A mower disc carries three small blades that swing freely and fold back when they hit something. Design the blade. Datum: its pivot, 65 mm from the disc's axis.

The pivot is a 6 mm round shoulder, 1.2 mm long, between the disc's flat underside and a screw head 10 mm across. The disc turns at 3,200 rpm, and the blades must cut a circle of 180 mm. A fixed guard stands at a radius of 94 mm. Nothing drives the blade but its own spin. It meets wet grass, sand and now and then a stone, and the owner replaces it at home, so it should be cheap and last well. With three a mower, that makes 60,000 a year, before spares.

The tip lies 24.5 mm from the pivot. With a width of 18 mm its corners then run at 90 mm, which gives the 180 mm circle and leaves 4 mm to the guard. The tail is 10.5 mm long, so the mass lies outside the pivot and spin swings the blade out.

At 0.6 mm thick it weighs 2.5 g, and spin pulls it with 0.0025 × 335² × 0.072 = 20 N: enough to cut grass, little to hold, and little to hit a stone with. The 6.3 mm hole has 0.3 mm of play on the shoulder, so sand doesn't lock it.

Both long edges are ground at 20°. When one is dull, the owner turns the blade over and uses the other.

Stainless 420 can be hardened and resists wet grass. The blanks are stamped soft, hardened to 52 HRC, and then ground.

The part in FreeCAD (millimetres):

```python
"""Blade."""

import math
import FreeCAD as App
import Part
from FreeCAD import Vector

BLADE_SIZE, BLADE_TIP, BLADE_HOLE, BEVEL = (35, 18, 0.6), 24.5, 6.3, 20


def slope(height, draft):
    return abs(height) * math.tan(math.radians(draft))


length, width, thickness = BLADE_SIZE
p = Part.makeBox(length, width, thickness, Vector(BLADE_TIP - length, -width / 2, 0))
p = p.makeFillet(0.5, [e for e in p.Edges if e.BoundBox.ZLength > thickness / 2])
p = p.cut(Part.makeCylinder(BLADE_HOLE / 2, thickness + 2, Vector(0, 0, -1)))
for side in (1, -1):
    profile = Part.makePolygon([
        Vector(-length, side * width / 2, 0),
        Vector(-length, side * width / 2, 1),
        Vector(-length, side * (width / 2 - 1 / slope(1, BEVEL)), 1),
        Vector(-length, side * width / 2, 0),
    ])
    p = p.cut(Part.Face(profile).extrude(Vector(2 * length, 0, 0)))

result = p.removeSplitter()
Part.show(result)
```
